When a grooming table is fully lowered, its top comes to rest on four of these posts. Each stands on a base rail 25 mm wide, whose upper face is flat over the middle 19 mm and rounded to a 3 mm radius along both edges, and must hold the underside of the top's frame 135 mm above that face; a soft plastic cap, 3 mm thick, closes the post and is included in the 135. Allow for the whole of a 150 kg load and the top landing on one post, 1.7 kN straight down. A roller track ends 20 mm from the centre of two of the posts, along the rail. The posts get wet and collect hair. Yearly quantity: 8,000.

The rail sets the width: a 25 mm square tube stands flush with both its sides and can be welded to it. It also stays 7.5 mm clear of the neighbouring track. The post's two cross walls bear on the rail's flat; along the sides, the weld fills the groove over the rail's rounded edges.

Strength doesn't decide the wall. With 2 mm the section is about 177 mm², so 1.7 kN gives 1,700 / 177 = 10 MPa, and a post this short won't buckle. S235 is ample.

The length follows from the rest height: 135 less the 3 mm cap leaves 132 mm. Both ends are sawn square, the lower one for the weld and the upper one for the cap, whose shank pushes into the open tube. There are no holes. The post is powder-coated with the base.

The part in FreeCAD (millimetres):

```python
"""Rest post, lying along x: the end that is welded to the rail is x = 0, and the capped end is at +x."""

import FreeCAD as App
import Part
from FreeCAD import Vector

POST = (25, 25, 2)
CORNER = 1.5  # outside corner radius of a tube, in walls
REST_L = 132


def rounded_bar(w, h, radius, start, end):
    bar = Part.makeBox(end - start, w, h, Vector(start, -w / 2, -h / 2))
    long_edges = [e for e in bar.Edges if abs(e.Vertexes[0].X - e.Vertexes[1].X) > 1e-6]
    return bar.makeFillet(radius, long_edges)


def box_tube(section, start, end):
    w, h, wall = section
    outer = rounded_bar(w, h, CORNER * wall, start, end)
    bore = rounded_bar(w - 2 * wall, h - 2 * wall, (CORNER - 1) * wall, start, end)
    return outer.cut(bore)


result = box_tube(POST, 0, REST_L)
Part.show(result)
```
